Operators in wet gloves open and shut the tank of a crop-spraying drone many times a day. They need a screw cap that seals against splashing pesticide.

Heights are from the tank's seat, along the filler's axis:

- The neck has an M90 × 3 outside thread from 8 to 20 mm. Its sealing face at 20 mm runs from 80.4 to 86.4 mm diameter.
- A flat rubber ring, 90.4 outside, 75 inside and 2 mm thick, seals on that face when squeezed to 1.6 mm. It must stay in the cap when the cap is off.
- The drone's cover surrounds the neck, with its surface at 4 mm. The cap must not touch it.
- Nothing limits the height above.
- Sun, fertiliser and pesticide, all season.
- 1,500 a year.

Polypropylene stands the chemicals and moulds well. Plain, it would turn brittle in the sun and crack, so the cap must be moulded in a UV-stabilised grade, coloured with carbon black. The inside thread is the awkward feature: an unscrewing mould is hard to justify for 1,500 caps a year, so the bore is moulded plain and the thread chased on a lathe.

The roof sits at 21.6 mm, which squeezes the ring to 1.6. The skirt is 16 mm deep and ends at 5.6 mm, clear of the cover. About 8.6 mm of thread engages, nearly three turns. Behind the thread a relief 5 mm deep and 90.4 mm wide lets the ring spring in and stay.

For gloves the cap is 113 mm across, with six hollows 4 mm deep. One solid skirt from thread to lobes would be thick and sink as it cools. There are two walls instead: a round one for the thread and a lobed one of 1.7 mm for the hand. The raised crown is cored from below for the same reason.

The model, in build123d:

```python
"""Filler cap."""

import math
from build123d import *

MOULD_DRAFT = 1
NECK_THREAD = 90
NECK_H = 20
CAP_D, CAP_WALL, CAP_SKIRT, CAP_FLUTES, CAP_FLUTE_D, CAP_FLUTE_DEEP, CAP_KNOB, CAP_KNOB_H = 113, 3, 16, 6, 200, 4, 56, 4.5
CAP_SKIN, CAP_RELIEF, CAP_RELIEF_D = 1.7, 5, 90.4  # the lobed skirt and the threaded one are two walls
GASKET_SQUEEZED = 1.6


def sin(degrees):
    return math.sin(math.radians(degrees))


def cos(degrees):
    return math.cos(math.radians(degrees))


def polar(radius, count, start=0):
    return [(radius * cos(start + k * 360 / count), radius * sin(start + k * 360 / count)) for k in range(count)]


def outline(points, plane=Plane.XY, radius=0):
    """A closed sketch through the points, its corners rounded."""
    with BuildSketch(plane) as sketch:
        with BuildLine():
            Polyline(*points, close=True)
        make_face()
        if radius:
            fillet(sketch.vertices(), radius)
    return sketch.sketch


def blended(profile, corners, plane=Plane.XZ):
    """The same with some corners rounded: {number of the point: radius}."""
    with BuildSketch(plane) as sketch:
        add(outline(profile))
        for k, radius in corners.items():
            fillet(sketch.vertices().sort_by_distance((*profile[k], 0))[0], radius)
    return sketch.sketch


def rod(start, end, diameter, end_diameter=None):
    start, end = Vector(start), Vector(end)
    plane = Plane(start, z_dir=end - start)
    if end_diameter:
        return Solid.make_cone(diameter / 2, end_diameter / 2, (end - start).length, plane)
    return Solid.make_cylinder(diameter / 2, (end - start).length, plane)


CAP_ROOF = NECK_H + GASKET_SQUEEZED
CAP_RIM, CAP_TOP = CAP_ROOF - CAP_SKIRT, CAP_ROOF + CAP_WALL
CAP_FLUTES_AT = polar(CAP_D / 2 + CAP_FLUTE_D / 2 - CAP_FLUTE_DEEP, CAP_FLUTES, 180 / CAP_FLUTES)


def cap_lobes(wall=0):
    with BuildSketch(Plane.XY.offset(CAP_RIM)) as lobes:
        Circle(CAP_D / 2 - wall)
        with Locations(*CAP_FLUTES_AT):
            Circle(CAP_FLUTE_D / 2 + wall, mode=Mode.SUBTRACT)
        fillet(lobes.vertices(), 8 - wall)
    return lobes.sketch


def cap_moulding():
    """A raised crown, and six lobes for a gloved hand."""
    r, knob, crown = NECK_THREAD / 2, CAP_KNOB / 2, CAP_TOP + CAP_KNOB_H
    with BuildPart() as cap:
        extrude(cap_lobes(), CAP_TOP - CAP_RIM, taper=MOULD_DRAFT)
        fillet(cap.edges().group_by(Axis.Z)[-1], CAP_WALL)
        revolve(blended([(0, CAP_ROOF), (knob + 3, CAP_ROOF), (knob + 3, CAP_TOP), (knob, CAP_TOP), (knob - 0.5, crown), (0, crown)], {3: 1, 4: 2}), Axis.Z)
        with BuildPart(mode=Mode.SUBTRACT) as hollow:
            extrude(cap_lobes(CAP_SKIN), CAP_SKIRT, taper=MOULD_DRAFT)
            add(rod((0, 0, CAP_RIM), (0, 0, CAP_ROOF), 2 * (r + CAP_WALL - 0.4), 2 * (r + CAP_WALL - 0.2)), mode=Mode.SUBTRACT)
            fillet(hollow.edges().group_by(Axis.Z)[-1], CAP_SKIN / 2)
        add(rod((0, 0, CAP_RIM), (0, 0, CAP_ROOF), NECK_THREAD - 3.6, NECK_THREAD - 4), mode=Mode.SUBTRACT)
        revolve(blended([(0, CAP_ROOF), (knob - CAP_WALL + 0.5, CAP_ROOF), (knob - CAP_WALL, crown - CAP_WALL), (0, crown - CAP_WALL)], {2: CAP_WALL / 2}), Axis.Z,
                mode=Mode.SUBTRACT)
    return cap.part


with BuildPart() as cap:
    add(cap_moulding())
    add(rod((0, 0, CAP_RIM), (0, 0, CAP_ROOF), NECK_THREAD), mode=Mode.SUBTRACT)
    add(rod((0, 0, CAP_ROOF - CAP_RELIEF), (0, 0, CAP_ROOF), CAP_RELIEF_D), mode=Mode.SUBTRACT)

result = cap.part
```
